Close the service opening over a ladle car's front drive, so that heat from the deck above does not reach the motor and its brake. The opening in the steel floor is 1200 × 360, with six M10 threads round it at 0 and ±570 along and ±205 across. A ceramic fibre mat 6 thick lies between, with steel spacers 20 across and 6 high at the screws. The deck's underside is 50 above the floor, and its plate can reach 110 °C. One fitter must be able to lift the cover off when the deck is away. Ten a year.

The cover is a flat sheet of 304 stainless, 3 thick, cut by laser. It stays bare: a bright surface takes up less radiant heat than a painted one, and stainless needs no paint against rust.

At 1300 × 460 it laps the opening by 50 all round, which puts the screws over solid floor and leaves 25 from their centres to the long edges. It weighs 1.3 × 0.46 × 0.003 × 7900 = 14 kg, a one-person lift.

With mat, sheet and screw heads the stack is 6 + 3 + 6.4 = 15.4 high, so 34.6 stays free under the deck. Six holes of 11 pass the M10 screws, which pull the sheet onto the spacers and not onto the soft mat. The corners are rounded 20 for the fitter's hands.

CAD program (OpenSCAD, mm):

```openscad
// Heat shield.

$fn = 96;

SIDES = [-1, 1];
SHIELD_SIZE = [1300, 460];
SHIELD_T = 3;
SHIELD_R = 20;
SHIELD_SCREWS = [for (x = [-570, 0, 570], s = SIDES) [x, s * 205]];
CLEAR_M10 = 11;

// Round holes, as a cutter for the sketch.
module holes(d, points) {
    for (p = points)
        translate(p)
            circle(d = d);
}

linear_extrude(SHIELD_T)
    difference() {
        offset(r = SHIELD_R)
            square([SHIELD_SIZE[0] - 2 * SHIELD_R, SHIELD_SIZE[1] - 2 * SHIELD_R], center = true);
        holes(CLEAR_M10, SHIELD_SCREWS);
    }
```
